- Function: turns the potentiometer that reads a thumb-driven jaw.
- Driving wheel: acetal, 72 teeth, module 0.5, 20° pressure angle, 3 mm thick, 24 mm between centres; it swings 50°.
- Measured from the sensor's mounting face along its shaft:
  - the link that holds the sensor ends at 7.5 mm
  - the 3.175 mm shaft ends at 15.9 mm
  - the wheel's teeth lie from 16.95 to 19.95 mm
- The sensor has 300° of travel.
- Its angle on the shaft is set at assembly, then locked.
- It carries the sensor's drag only, and runs dry.
- 12 a year.

The wheel lies 1 mm beyond the end of the sensor's shaft, so the pinion has to reach out to it. The hub is therefore 8 mm long and holds the shaft over its last 7 mm, while the teeth overhang the shaft's end.

From the mounting face the hub starts at 8.75 mm, 1.25 mm clear of the link. The 4 mm of teeth run from 16.75 to 20.75 mm and cover the wheel on both sides. The overhang is harmless, since only the sensor's drag loads it.

Twenty-four teeth fit the centres, 0.5 x (72 + 24) / 2 = 24, and turn 50° into 150°, half the sensor's travel.

The hub is 10 mm across with a 3.2 mm bore, which gives the M3 set screw 3.4 mm of wall. The screw sits near the hub's open end, where there is shaft under it. Turned from 6061, hobbed and black anodised.

The part in build123d (millimetres):

```python
"""Jaw pinion. Z = 0 is the teeth's free end, 20.75 mm from the sensor's mounting face, and +Z points back toward the sensor."""

import functools
import math
from build123d import *

EDGE = 0.3  # lead-in chamfers
MODULE, BACKLASH, PRESSURE_ANGLE = 0.5, 0.06, 20
PINION_TEETH = 24
PINION_FACE = 4
PINION_HUB = 4.7
JAW_PINION_HUB = 8
PINION_HUB_D = 10


def polar(r, angle, about=(0, 0)):
    return (about[0] + r * math.cos(math.radians(angle)), about[1] + r * math.sin(math.radians(angle)))


SMALL_BORE = 3.2
BASE = (Align.CENTER, Align.CENTER, Align.MIN)
OVER = Rot(180, 0, 0)


@functools.cache
def gear_outline(teeth, module=MODULE):
    """Involute teeth; the first points along +X."""
    pitch_r, angle = module * teeth / 2, math.radians(PRESSURE_ANGLE)
    base_r, root_r, tip_r = pitch_r * math.cos(angle), pitch_r - 1.25 * module, pitch_r + module

    def half(r):
        roll = math.acos(min(1, base_r / r))
        return math.degrees((math.pi * module / 2 - BACKLASH) / (2 * pitch_r) + math.tan(angle) - angle - math.tan(roll) + roll)

    radii, step, edges = (max(root_r, base_r), pitch_r + 0.1 * module, tip_r), 360 / teeth, []
    for k in range(teeth):
        up, down = [polar(r, k * step - half(r)) for r in radii], [polar(r, k * step + half(r)) for r in radii[::-1]]
        feet = [polar(root_r, k * step + a) for a in (-half(root_r), half(root_r), step - half(root_r))]
        edges += [Edge.make_three_point_arc(*up), Edge.make_line(up[2], down[0]), Edge.make_three_point_arc(*down), Edge.make_line(feet[1], feet[2])]
        if base_r > root_r:
            edges += [Edge.make_line(feet[0], up[0]), Edge.make_line(down[2], feet[1])]
    return Face(Wire(edges))


def led_hole(d, depth=None):
    """A hole with a lead-in chamfer, at each of the places in force."""
    CounterSinkHole(d / 2, d / 2 + EDGE, depth, counter_sink_angle=90)


def radial(radius, angle, z=0):
    """A plane on a cylinder about Z that faces outward."""
    return Plane((*polar(radius, angle), z), x_dir=(0, 0, 1), z_dir=(*polar(1, angle), 0))


teeth = PINION_TEETH
module = MODULE
hub_d = PINION_HUB_D
bore = SMALL_BORE
face = PINION_FACE
hub = JAW_PINION_HUB
counterbore = None

with BuildPart() as body:
    extrude(gear_outline(teeth, module), amount=face, dir=(0, 0, 1))
    with Locations((0, 0, face)):
        Cylinder(hub_d / 2, hub, align=BASE)
    if counterbore:
        Hole(counterbore[0] / 2, counterbore[1])
    with Locations(Pos(0, 0, face + hub), Pos(0, 0, counterbore[1] if counterbore else 0) * OVER):
        led_hole(bore)
    with Locations(radial(hub_d / 2, 0, face + hub - PINION_HUB / 2)):
        Hole(3 / 2, hub_d / 2)

result = body.part
```
